On one side of a palletizing robot's elbow, a single shaft must carry the upper arm's bearing and, further out, the eye of a spring balancer. Measured from the arm's middle plane: a taper bearing of 50 mm bore lies at 48 to 72.75 mm, a seal for a 60 mm shaft at 74 to 82, and the fork's 60 H7 bore at 88 to 140, with six M8 threads on an 84 mm circle in its outer face and 1.5 mm of ground shims on that face; the balancer's bearing, 30 mm bore and 25 wide, is centred at 278, held by an M30 x 1.5 nut, with a loose washer of 40.3 mm bore behind its eye. The bearing puts up to 14 kN on the shaft and the balancer 11.8 kN, the shaft must come out from outside for service, and we need 400 a year.

The balancer decides the size. Its 11.8 kN acts 138 mm beyond the fork's outer face, so the shaft bends there with up to 1.63 kN m. At 60 mm diameter that is 77 MPa, modest for quenched and tempered 42CrMo4. I turn the shaft from bar and grind the seats.

A 104 mm head, 10 mm thick, bears on the shims and takes six M8 screws. Two M8 threads between them jack the shaft out. The taper bearing's seat is 0.02 mm under its bore, so the shaft slides out of the cone. That is acceptable because the load stands still on this ring. A 7 mm long lead-in at the inner end picks the cone up again.

Outside the head, 60 mm runs on to 253 mm. There a 40 mm collar centres the washer and backs the 30 mm bearing seat, and the thread follows with a relief groove behind it.

CAD program (CadQuery, mm):

```python
"""Balancer shaft."""

import cadquery as cq

BALANCER_Y = -278
LEAD_IN = 0.8
PLAY = 0.04  # slip fits, off the shaft
CONE_PLAY = 0.02  # off the stub shafts, which slide out of their bearings; the load stands still on these cones
SHIM_T = 1.5
CLEAR = {8: 9}
FORK_OUT = 140
ELBOW_BEARING = (50, 90, 24.75)
EYE_BEARING = (30, 62, 25)
ELBOW_SEAT = 60
BEARING_Y = 48
ELBOW_SCREW_R = 42
EYE_STAND = 25

RELIEF_W, RELIEF_DEPTH = 3, 1.2  # behind a lock nut's thread
ELBOW_HEAD_D = 104
HEAD_T = 10
EYE_COLLAR = 40
ELBOW_HEAD = FORK_OUT + SHIM_T
STUB_START, STUB_NOSE = BEARING_Y - 7, (2.5, 7)
BALANCER_FACE = -BALANCER_Y - EYE_STAND

bearing_r = (ELBOW_BEARING[0] - CONE_PLAY) / 2
bearing_end = BEARING_Y + ELBOW_BEARING[2]
seat_r = (ELBOW_SEAT - PLAY) / 2
head_r = ELBOW_HEAD_D / 2
head_end = ELBOW_HEAD + HEAD_T
body_r = 60 / 2
collar_r = EYE_COLLAR / 2
collar_end = BALANCER_FACE + EYE_STAND - EYE_BEARING[2] / 2
eye_r = EYE_BEARING[0] / 2
thread_root = BALANCER_FACE + EYE_STAND + EYE_BEARING[2] / 2
shaft_end = BALANCER_FACE + 48

# (r, z) along the outside, with a lead-in at both ends and at every step
profile = [
    (0, STUB_START),
    (bearing_r - STUB_NOSE[0], STUB_START),
    (bearing_r, STUB_START + STUB_NOSE[1]),
    (bearing_r, bearing_end),
    (seat_r - LEAD_IN, bearing_end),
    (seat_r, bearing_end + LEAD_IN),
    (seat_r, ELBOW_HEAD),
    (head_r - LEAD_IN, ELBOW_HEAD),
    (head_r, ELBOW_HEAD + LEAD_IN),
    (head_r, head_end - LEAD_IN),
    (head_r - LEAD_IN, head_end),
    (body_r, head_end),
    (body_r, BALANCER_FACE - LEAD_IN),
    (body_r - LEAD_IN, BALANCER_FACE),
    (collar_r, BALANCER_FACE),
    (collar_r, collar_end - LEAD_IN),
    (collar_r - LEAD_IN, collar_end),
    (eye_r, collar_end),
    (eye_r, thread_root - RELIEF_W),
    (eye_r - RELIEF_DEPTH, thread_root - RELIEF_W),
    (eye_r - RELIEF_DEPTH, thread_root),
    (eye_r, thread_root),
    (eye_r, shaft_end - LEAD_IN),
    (eye_r - LEAD_IN, shaft_end),
    (0, shaft_end),
]
shaft = cq.Workplane("XZ").polyline(profile).close().revolve(360, (0, 0), (0, 1))

# Clearance holes and two jacking threads through the head
head_plane = cq.Workplane("XY", origin=(0, 0, ELBOW_HEAD))
screw_holes = head_plane.polarArray(ELBOW_SCREW_R, 0, 360, 6).circle(CLEAR[8] / 2).extrude(HEAD_T + 1)
tapped_holes = head_plane.polarArray(ELBOW_SCREW_R, 30, 360, 2).circle(8 / 2).extrude(HEAD_T + 3)

result = shaft.cut(screw_holes).cut(tapped_holes)
```
